A wheel hub sits on a 22 mm axle seat and must stay there even when its drive pin is pulled and it turns freely. The axle's end face stands 0.1 mm proud of the hub; from it an M10 stud projects 16 mm and takes a lock nut 11.4 mm high. The hub's end is a boss 40 mm across its flats, round which a spring clip passes. In a sideways skid the wheel pulls outward with 550 N, in mud and water. Design the piece between nut and hub, 200 a year.

The nut has to tighten on the axle and not on the hub, so the ring must cover both: it seats on the 22 mm end face and overlaps the hub beyond it. I make it 32 mm across, which gives 5 mm of overlap all round and stays inside the 40 mm flats, clear of the clip.

At 3 mm thick it leaves 1.6 mm of stud showing past the nut, so the locking insert is fully engaged. Against an outward push only the nut holds it, 16 mm across flats, so the 550 N shears it round the nut at 550 / (π × 16 × 3) = 3.6 MPa, which is very little. Bending is the harder load: with the push spread round the ring's rim, 8 mm out from the nut's edge, it is 6 × 550 × 8 / (π × 16 × 3²) = 58 MPa, against a yield of about 190 MPa for stainless 303.

The hub rubs on this face when the machine is pushed, and a coating would wear through. So it is plain stainless 303, turned from bar with an 11 mm bore and 0.3 mm chamfers.

The part in build123d (millimetres):

```python
"""Hub washer."""

import math
from build123d import *

AXLE_THREAD = 10
HUB_WASHER_D = 32
HUB_WASHER_T = 3
CLEAR = {2.5: 2.7, 3: 3.4, 4: 4.5, 5: 5.5, 6: 6.6, 8: 9, 10: 11}


def chamfered(corners):
    """The points of an outline whose corners are (u, v) or (u, v, chamfer)."""
    points = []
    for k, corner in enumerate(corners):
        if len(corner) == 2:
            points.append(corner)
            continue
        for other in (corners[k - 1], corners[(k + 1) % len(corners)]):
            share = corner[2] / math.dist(corner[:2], other[:2])
            points.append(tuple(a + share * (b - a) for a, b in zip(corner[:2], other[:2])))
    return points


def outline(corners, plane=Plane.XY):
    """A face from corners (u, v) or (u, v, radius)."""
    with BuildSketch(plane) as sketch:
        with BuildLine():
            Polyline(*[c[:2] for c in corners], close=True)
        make_face()
        for corner in corners:
            if len(corner) == 3:
                fillet(sketch.vertices().sort_by_distance((*corner[:2], 0))[0], corner[2])
    return sketch.sketch


def turn(section, mode=Mode.ADD):
    """Revolves a half section of (r, z) or (r, z, chamfer) about z."""
    revolve(outline(chamfered(section), Plane.XZ), axis=Axis.Z, mode=mode)


def ring_section(bore, outside, length, edge=0.3):
    return [(bore / 2, 0, edge), (outside / 2, 0, edge), (outside / 2, length, edge), (bore / 2, length, edge)]


HUB_WASHER_SECTION = ring_section(CLEAR[AXLE_THREAD], HUB_WASHER_D, HUB_WASHER_T)

with BuildPart() as washer:
    turn(HUB_WASHER_SECTION)

result = washer.part
```
